The last body of a 3 kg robot arm carries the gripper. Its tool face, 61 mm from the seam with the last joint, follows ISO 9409-1-50-4-M6: four M6 threads on a 50 mm circle, a 6 mm H7 dowel hole between two of them, a 31.5 mm H7 recess and a 63 mm h8 pilot. The joint enters from the other end with a 63 mm ring, 8 mm wide, that has six radial M2.5 threads 4.7 mm from the seam and a 3 mm clocking pin, 90° from the tool dowel. Its drum, 54 mm across, reaches 33 mm in, and a 26 mm boss on it 37.5 mm. Beyond it goes a 48 mm round circuit board with four M2.5 screws on a 39 mm circle. An M8 tool socket with an M10 × 0.75 body and a 14 mm bezel faces sideways on the dowel's side. A 71 by 16 mm rubber band covers the seam. The wrist can load it with 35 N m. Yearly need: 200, indoors.

Nearly every accurate face here is round about one axis, so the piece is turned from 6061-T6 bar, then milled and drilled. At 35 N m the tool screws on one diagonal see 35 / (2 × 0.025) = 700 N each, which six millimetres of M6 thread in this alloy takes.

The body is 70 mm across. The cavity is 61 mm wide and 48 mm deep, which takes the drum with the board beyond it. The 13 mm left at the end holds the blind M6 holes, and the 10 mm deep recess keeps a 3 mm floor.

The 63 mm pilot stands 7 mm high. Three 60° gaps are milled into it down to a 22.5 mm radius, between the screws. The dowel's side stays whole.

The tool socket gets a 15 mm flat seat 38.5 mm from the seam, so its O-ring has an even face on the round body.

The model, in FreeCAD:

```python
"""End piece."""

import math
import FreeCAD as App
import Part
from FreeCAD import Vector

HAND = 175
J7_FROM_WRIST = 114
SEAM_GAP = 0.6
BAND_PLAY = 0.2
BAND_DEPTH = 1.3
RING_WIDTH = 8
LEDGE_WIDTH = 1
LEAD_IN = 0.4
RADIAL_SCREW_MARGIN = 2.2
HEAD_SUNK = 0.1
PIN_SLOT_WIDTH = 3.1
PIN_SLOT_DEPTH = 5.2
PITCH = {2.5: 0.45, 3: 0.5, 4: 0.7, 5: 0.8, 6: 1, 10: 0.75, 12: 1, 17: 1, 20: 1}  # fine threads from M10 on, for the sockets and the motor shafts
CLEARANCE = {2.5: 2.9, 3: 3.4, 4: 4.5, 5: 5.5, 6: 6.6}
CONE_HEAD = 2.24  # ISO 10642: head diameter over thread diameter
DRILL_POINT = 118

skin_r = 35.5  # the links at this joint
band_width = 16
fit_r = 31.5  # pilot rings of housing and drum
rim_angles = (30, 90, 150, 210, 270, 330)  # screws round each pilot ring, clear of the clocking pin at 0 degrees
screw = 2.5
collar_r = skin_r - BAND_DEPTH
groove = band_width / 2 + BAND_PLAY
screw_at = screw + RADIAL_SCREW_MARGIN

REAR_SCREW = 2.5
BOARD_THICKNESS = 1.6
BOARD_SCREW_LENGTH = 8
END_R, END_LENGTH, LOBE_HEIGHT, LOBE_R, LOBE_ROOT_R, LOBE_CUT, LOBE_FILLET = 35, HAND - J7_FROM_WRIST, 7, 31.5, 22.5, 60, 2
TOOL_BOLT_R, TOOL_BOLT, TOOL_THREAD_DEPTH, TOOL_DOWEL_D, TOOL_RECESS_D, TOOL_RECESS_DEPTH = 25, 6, 6, 6, 31.5, 10
TOOL_DOWEL_ANGLE, END_FLOOR = 90, 13
TOOL_SOCKET_AT, TOOL_SOCKET_THREAD, TOOL_SOCKET_LENGTH, TOOL_SEAT_R, TOOL_SEAT_D = 38.5, 10, 4.5, 34, 15
TOOL_BOARD_BOLT_R = 19.5
TOOL_BOARD_ANGLES = (30, 150, 210, 330)
TOOL_SPACER = 2

X, Y, Z = Vector(1, 0, 0), Vector(0, 1, 0), Vector(0, 0, 1)


def polar(r, angle, z=0):
    return Vector(r * math.cos(math.radians(angle)), r * math.sin(math.radians(angle)), z)


def evenly(count, first=0):
    return [first + k * 360 / count for k in range(count)]


def chamfered(corners):
    """The points of an outline whose corners are (r, z) or (r, z, chamfer)."""
    points = []
    for k, (r, z, *size) in enumerate(corners):
        if not any(size):
            points.append((r, z))
            continue
        for other in (corners[k - 1], corners[(k + 1) % len(corners)]):
            share = size[0] / math.dist((r, z), other[:2])
            points.append((r + (other[0] - r) * share, z + (other[1] - z) * share))
    return points


def half_section(corners):
    """A face in the XZ plane, to revolve about Z."""
    points = [Vector(r, 0, z) for r, z in chamfered(corners)]
    return Part.Face(Part.makePolygon(points + points[:1]))


def revolved(corners):
    return half_section(corners).revolve(Vector(0, 0, 0), Z, 360)


def on_face(r, angles, z, up=1):
    """Places on a circle, their Z axes pointing out of a face that looks up (1) or down (-1)."""
    return [App.Placement(polar(r, a, z), App.Rotation(X, 0 if up > 0 else 180)) for a in angles]


def on_rim(r, angles, z):
    """Places round a cylinder, their Z axes pointing outward."""
    return [App.Placement(polar(r, a, z), App.Rotation(Z, a) * App.Rotation(Y, 90)) for a in angles]


def point_length(d, angle=DRILL_POINT):
    return d / 2 / math.tan(math.radians(angle / 2))


def tap_depths(size, reach):
    """For a screw that reaches so far in: the depth of the thread, and of the core hole's full diameter."""
    return reach + 1.5 * PITCH[size], reach + 3.2 * PITCH[size]


def tapped(size, reach):
    """The room of a blind tapped hole, down from the origin."""
    core, (thread, depth) = size - PITCH[size], tap_depths(size, reach)
    return revolved([(0, 1), (size / 2, 1), (size / 2, -thread), (core / 2, -thread), (core / 2, -depth),
                     (0, -depth - point_length(core))])


def drilled(d, depth):
    return revolved([(0, 1), (d / 2, 1), (d / 2, -depth), (0, -depth - point_length(d))])


def countersunk(size, depth, sunk=0):
    """The room of a clearance hole whose countersink takes the head so far under the origin."""
    head, hole = CONE_HEAD * size / 2 + sunk, CLEARANCE[size] / 2
    return revolved([(0, 0.1), (head + 0.1, 0.1), (hole, hole - head), (hole, -depth), (0, -depth)])


def cut(shape, room, places):
    """Takes the room away from the shape at each place."""
    return shape.cut([room.transformed(place.toMatrix()) for place in places])


def collar_bore():
    """A link's bore from its mouth inward: the pilot, the shoulder that the module stops on, and the way past it."""
    stop = SEAM_GAP / 2 + RING_WIDTH
    return [(fit_r + LEAD_IN, SEAM_GAP / 2), (fit_r, SEAM_GAP / 2 + LEAD_IN), (fit_r, stop), (fit_r - LEDGE_WIDTH, stop)]


def collar_holes(shape):
    """The countersunk holes under the band, and the slot for the clocking pin."""
    shape = cut(shape, countersunk(screw, collar_r - fit_r + 0.5, HEAD_SUNK), on_rim(collar_r, rim_angles, screw_at))
    slot = Part.makeBox(8, PIN_SLOT_WIDTH, 2 * PIN_SLOT_DEPTH, Vector(fit_r + 1 - 4, -PIN_SLOT_WIDTH / 2, -PIN_SLOT_DEPTH))
    return shape.cut(slot)


TOOL_SEAT = on_rim(TOOL_SEAT_R, [TOOL_DOWEL_ANGLE], TOOL_SOCKET_AT)[0]
ceiling = END_LENGTH - END_FLOOR
deck = END_LENGTH - LOBE_HEIGHT


def end_piece_section():
    inside = [*collar_bore(), (fit_r - LEDGE_WIDTH, ceiling), (0, ceiling)]
    face = [(0, END_LENGTH - TOOL_RECESS_DEPTH), (TOOL_RECESS_D / 2, END_LENGTH - TOOL_RECESS_DEPTH), (TOOL_RECESS_D / 2, END_LENGTH, 0.5)]
    outside = [(LOBE_R, END_LENGTH, 0.5), (LOBE_R, deck), (END_R, deck, 0.5), (END_R, groove), (collar_r, groove), (collar_r, SEAM_GAP / 2)]
    return inside + face + outside


def lobe_cut():
    """One of the three gaps between the lobes, about +X."""
    start, end = polar(LOBE_ROOT_R, -LOBE_CUT / 2), polar(LOBE_ROOT_R, LOBE_CUT / 2)
    root = Part.Arc(start, polar(LOBE_ROOT_R, 0), end).toShape()
    sides = Part.makePolygon([end, polar(2 * END_R, LOBE_CUT / 2), polar(2 * END_R, -LOBE_CUT / 2), start])
    gap = Part.Face(Part.Wire([root] + sides.Edges)).extrude(Vector(0, 0, LOBE_HEIGHT))
    corners = [e for e in gap.Edges if e.BoundBox.ZLength > LOBE_HEIGHT / 2 and e.CenterOfMass.x < END_R]
    return gap.makeFillet(LOBE_FILLET, corners)


part = revolved(end_piece_section())
part = collar_holes(part)
part = cut(part, lobe_cut(), [App.Placement(Vector(0, 0, deck), App.Rotation(Z, TOOL_DOWEL_ANGLE + turn)) for turn in (90, 180, 270)])
part = cut(part, tapped(TOOL_BOLT, TOOL_THREAD_DEPTH), on_face(TOOL_BOLT_R, evenly(4, 45), END_LENGTH))
part = cut(part, drilled(TOOL_DOWEL_D, TOOL_THREAD_DEPTH + 1), on_face(TOOL_BOLT_R, [TOOL_DOWEL_ANGLE], END_LENGTH))
part = cut(part, tapped(REAR_SCREW, BOARD_SCREW_LENGTH - BOARD_THICKNESS - TOOL_SPACER), on_face(TOOL_BOARD_BOLT_R, TOOL_BOARD_ANGLES, ceiling, -1))
part = cut(part, Part.makeCylinder(TOOL_SEAT_D / 2, 2), [TOOL_SEAT])
part = cut(part, drilled(TOOL_SOCKET_THREAD, TOOL_SOCKET_LENGTH + 1), [TOOL_SEAT])

result = part.removeSplitter()
Part.show(result)
```
